A thin coaxial cable runs from a test needle to a socket on the same instrument. It must be held at two places, so that a tug reaches neither the needle nor the solder joints.
- The cable is round, 2.8 mm in diameter, with a soft jacket that must not be cut.
- Each place is a flat steel surface with an M3 threaded hole. The cable's centreline passes 6 mm from the hole's centre.
- The screw supplied has a head 6 mm across and 1.8 mm high.
- One place is in a duct only 4 mm deep, under a cover. The other is open, on the front of the instrument.
- The cable is already laid and has its plug on, so it cannot be threaded through an eye.
- Indoors, 15 to 35 °C, wiped with alcohol.
- Two per instrument, 400 a year.

The cable cannot be threaded in, so the clip is an open hook that drops over it and is drawn down by the screw. The space inside is 2.8 mm wide but only 2.5 mm high. Screwed down, it presses the jacket by 0.3 mm onto the surface, enough to grip without crushing. The free leg ends 0.5 mm above the surface, so it cannot land first and take the pressure off the cable.

The strip is 6 mm wide, which spreads the grip along the jacket. Its tab runs 4 mm from the hole's centre to the upright leg, so the 6 mm screw head lies flat and clear of the 0.6 mm inside radius.

I cut it by laser from 0.6 mm stainless 304 and bend it, with a radius of one thickness. The hook stands 3.1 mm high and the screw's head 2.4 mm, so both fit the 4 mm duct. Stainless needs no plating on its cut edges. But the laser leaves them sharp, with a burr that could cut the soft jacket where the cable leaves the hook. So I have the blanks tumbled before bending, until every edge is rounded by 0.1 to 0.2 mm. The program draws 0.15 mm all round the outline.

CAD program (CadQuery, mm):

```python
"""Cable clip."""

import cadquery as cq

CABLE_D = 2.8
CLIP_W, CLIP_T, CLIP_R = 6, 0.6, 0.6
CLIP_TAB, CLIP_H, CLIP_TOE = 4, 2.5, 0.5
EDGE_R = 0.15  # the blanks are tumbled before bending, to between 0.1 and 0.2


def prism(plane, corners, height):
    """Extrudes a polygon; a corner's third number is its radius."""
    body = plane.polyline([c[:2] for c in corners]).close().extrude(height)
    for u, v, radius in (c for c in corners if len(c) == 3):
        middle = plane.plane.toWorldCoords((u, v, height / 2))
        body = body.edges(cq.selectors.NearestToPointSelector(middle.toTuple())).fillet(radius)
    return body


near, far, high, outer = -CLIP_TAB - CLIP_T, -CLIP_TAB - CLIP_T - CABLE_D, CLIP_H, CLIP_R + CLIP_T
clip = prism(cq.Workplane("YZ").workplane(offset=-CLIP_W / 2), [
    (0, 0), (0, CLIP_T), (-CLIP_TAB, CLIP_T, CLIP_R), (-CLIP_TAB, high + CLIP_T, outer), (far - CLIP_T, high + CLIP_T, outer),
    (far - CLIP_T, CLIP_TOE), (far, CLIP_TOE), (far, high, CLIP_R), (near, high, CLIP_R), (near, 0, outer)], CLIP_W)
clip = clip.union(cq.Workplane("XY").circle(CLIP_W / 2).extrude(CLIP_T))
clip = clip.cut(cq.Workplane("XY").circle(3.2 / 2).extrude(CLIP_T))
# The sides' edges, without the line where they run smoothly into the tab's round end, and the toe's
toe = cq.selectors.NearestToPointSelector((0, far - CLIP_T / 2, CLIP_TOE))
clip = clip.faces("|X").edges("not >Y").add(clip.faces(toe).edges("|X")).fillet(EDGE_R)

result = clip
```
